Four of these hold a drone's bent legs under its flat belly. Datum: the leg's axis, which runs level here, at the middle of the socket.

- Leg: 16 mm tube, pushed in from outboard, with a second tube inside it that stops it collapsing.
- Belly: flat, 10.3 above the axis.
- Four M4 x 12 screws come down through the belly on 16 along the leg by 28 across; 7 mm of each stands out below.
- Worst landing, on one side only: 930 N up on the near socket, 550 N down on the far one. Bending passes from leg to leg through the inner tube.
- A customer must be able to release the legs with one hex key.
- Keep it shallow, since a payload hangs close by.
- Outdoors; 800 a year.

Releasing a leg with one key calls for a split clamp. It is milled from 6061-T6, because bore and outline share one direction and can be cut from the end in one set-up. The slit comes last, so the bore is cut in a closed ring.

The bore is 16.1 over a length of 28, with a 0.45 x 45° lead-in at each end; the far one is cut as that end is faced. The wall round it is about 2.2, thin enough to close when the screw pulls. Below, a 2.5 slit parts two lugs, and an M4 screw 13.5 under the axis draws them together: clear in one, tapped in the other. The lugs end 17.5 below the axis. On the drone each screw's head faces forward or aft, away from the payload, so two of the four sockets sit turned end for end. In those two the leg enters at the bore's other end. With a lead-in at one end only, it would meet a sharp edge there with just 0.05 to spare all round, so both ends have one.

On top is a flange of 28 x 36 x 6, tapped M4 on 16 x 28. The screws use its full depth. Pulling at 550 N, the leg loads each of them with under 140 N.

CAD program (build123d, mm):

```python
"""Leg socket."""

from math import radians, sin
from build123d import *

FLANK_R = 48
WAIST_Z = 396
BELLY_Z = WAIST_Z - FLANK_R
LEG_D = 16
LEG_FOOT_Z = 17
LEG_SHIN = 20
LEG_R = 345
LEG_SWEEP = 55
KNEE_R = 100
LEG_BORE = 16.1
LEG_TOP_Z = LEG_FOOT_Z + LEG_SHIN + (LEG_R - KNEE_R) * sin(radians(LEG_SWEEP)) + KNEE_R
BLOCK_L = 28
BLOCK_W = 36
BLOCK_T = 6
BLOCK_BOLTS = (16, 28)
BLOCK_RISE, PINCH_DROP, LUG_W, SLIT = BELLY_Z - LEG_TOP_Z, 13.5, 13, 2.5
UP, DOWN = (Align.CENTER, Align.CENTER, Align.MIN), (Align.CENTER, Align.CENTER, Align.MAX)
CUT = Mode.SUBTRACT


def corners(width, depth, x=0, y=0):
    return [(x + i * width / 2, y + j * depth / 2) for i, j in ((1, 1), (-1, 1), (-1, -1), (1, -1))]


ALONG = Rot(0, 90, 0)  # lays the bore's axis along the leg


def leg_socket_outline():
    with BuildSketch(mode=Mode.PRIVATE) as outline:
        Circle(LEG_D / 2 + 2.2)
        with Locations((0, BLOCK_RISE - BLOCK_T / 2)):
            Rectangle(BLOCK_W, BLOCK_T)
        with Locations((0, -PINCH_DROP + 2)):
            Rectangle(LUG_W, 12)
        with Locations((0, BLOCK_RISE + 5)):
            Rectangle(BLOCK_W, 10, mode=CUT)
        fillet([v for v in outline.vertices() if abs(Vector(v).length - LEG_D / 2 - 2.2) < 0.01 and 1 < abs(v.Y) < BLOCK_RISE - 1], 3.2)
    return outline.sketch


with BuildPart() as socket:
    extrude(Plane.YZ * leg_socket_outline(), amount=BLOCK_L / 2, both=True)
    with Locations([Rot(0, 0, a) * Pos(BLOCK_L / 2, 0, 0) * ALONG for a in (0, 180)]):  # a lead-in at both ends, as two sockets sit turned end for end
        CounterSinkHole(LEG_BORE / 2, LEG_D / 2 + 0.5, counter_sink_angle=90)
    Box(BLOCK_L, SLIT, 30, align=DOWN, mode=CUT)
    with Locations([(x, y, BLOCK_RISE) for x, y in corners(*BLOCK_BOLTS)]):
        Hole(2, 10)
    with Locations(Pos(0, 0, -PINCH_DROP) * Rot(90, 0, 0)):
        Hole(2)
        Cylinder(2.25, LUG_W, align=UP, mode=CUT)

result = socket.part
```
